Beside each drive wheel of our robot the base plate is cut away to its edge, so the plastic side panel has nothing to be screwed to. Design the piece that bridges the gap.

Datum: floor under the wheel's axle, x outward from the robot's centre plane, y to the rear, z up. The base plate's top is at z 102 and its edge reaches x 192. It has M4 nuts at x 181.5, y ±100, and nothing between y -86 and 86. The wheel's sheet housing stands on it; the housing's end walls reach out to x 192, with their outer faces at y ±90 and their lower edges at z 102.5. The tyre is 165 mm across, with its outer face at x 187.5, and may move out by 0.6 mm.

The panel's bosses seat at x 195.5. M4 × 8 screws pass through 4 mm of plastic there, at (y, z) 57, 77; 29, 35; and -29, 35, beside both wheels, so the two sides are mirror images. A shoe may push the two low points inward with 30 N in all. Two per robot, 4,000 a year.

Two wheels with mirrored screws call for two parts, or one symmetrical one. I give the plate four nut holes, at y ±57, z 77 and y ±29, z 35. One upper nut hole stays empty on each side, and a single part serves both; its three nuts are pressed in to suit the side.

It is laser cut from 2 mm galvanised steel. Two feet, 19 mm wide, bend in over the base plate. From them the plate hangs down outside the base's edge to z 28 and narrows toward the bottom. Feet 20 mm wide, centred on their screws, would have their inner edges at y ±90, right against the housing's end walls, with no gap for the scatter of bent sheet. So I stop them at y ±91, 1 mm clear of the walls.

The tyre is close, so the sheet is thin. The plate's inner face is at x 193.5, and the pressed-in nuts stand 2 mm further in. That leaves 4 mm to the tyre, and 3.4 mm when it moves out.

The weakest place is the 12 mm high band between each foot and the middle, which twists. With 15 N a side at 59 mm, the shear stress is 885 / (0.3 × 12 × 2²) = 61 MPa, which mild sheet carries; 0.3 is the factor for a section six times as high as it is thick.

CAD program (CadQuery, mm):

```python
"""Wheel guard. Its x starts at the plate's outer face, which is x 195.5 in the brief; y and z are the brief's."""

import cadquery as cq

SHELL_Z = 96
BASE_Z, BASE_T, SHEET = 99, 3, 2
BASE_TOP = BASE_Z + BASE_T
CLEAR = {3: 3.4, 4: 4.5, 5: 5.5, 6: 6.6}  # clearance holes
CLINCH = {3: (4.2, 6.3, 1.5), 4: (5.4, 7.9, 2), 5: (6.4, 8.7, 2), 6: (8.7, 11, 4)}  # self-clinching nuts: hole, body, height
GUARD_SPAN = 100
GUARD_HOLES = ((57, 77), (29, 35))
SIDES = (1, -1)
GUARD_FEET = [(-14, s * GUARD_SPAN) for s in SIDES]


def make_wheel_guard():
    """It serves on both sides; one upper hole stays empty."""
    top = BASE_TOP + SHEET
    bend = BASE_TOP - SHEET  # every inside radius is one thickness
    shoulder = SHELL_Z - 8
    (y0, z0), (y1, z1) = GUARD_HOLES
    half = [(y1 + 5, z1 - 7), (y0 + 8, z0 - 3), (y0 + 8, shoulder), (GUARD_SPAN + 10, shoulder), (GUARD_SPAN + 10, bend)]
    guard = (
        cq.Workplane("YZ")
        .polyline(half + [(-y, z) for y, z in half[::-1]])
        .close()
        .extrude(-SHEET)
    )
    guard = guard.edges("|X").filter(lambda e: e.Center().z < z0).fillet(6)
    guard = guard.edges("|X").filter(lambda e: abs(e.Center().z - shoulder) < 0.01).fillet(3)

    for s in SIDES:
        foot = (
            cq.Workplane("XZ", origin=(0, s * (GUARD_SPAN + 0.5) + 9.5, 0))  # 1 clear of the housing's end walls
            .moveTo(0, SHELL_Z)
            .lineTo(0, bend)
            .tangentArcPoint((-2 * SHEET, top), relative=False)
            .lineTo(-20, top)
            .lineTo(-20, BASE_TOP)
            .lineTo(-2 * SHEET, BASE_TOP)
            .tangentArcPoint((-SHEET, bend), relative=False)
            .lineTo(-SHEET, SHELL_Z)
            .close()
            .extrude(19)
        )
        guard = guard.union(foot)

    foot_holes = (
        cq.Workplane("XY", origin=(0, 0, top))
        .pushPoints(GUARD_FEET)
        .circle(CLEAR[4] / 2)
        .extrude(3, both=True)
    )
    clinch_holes = (
        cq.Workplane("YZ")
        .pushPoints([(s * y, z) for y, z in GUARD_HOLES for s in SIDES])
        .circle(CLINCH[4][0] / 2)
        .extrude(3.5, both=True)
    )
    return guard.cut(foot_holes).cut(clinch_holes)


result = make_wheel_guard()
```
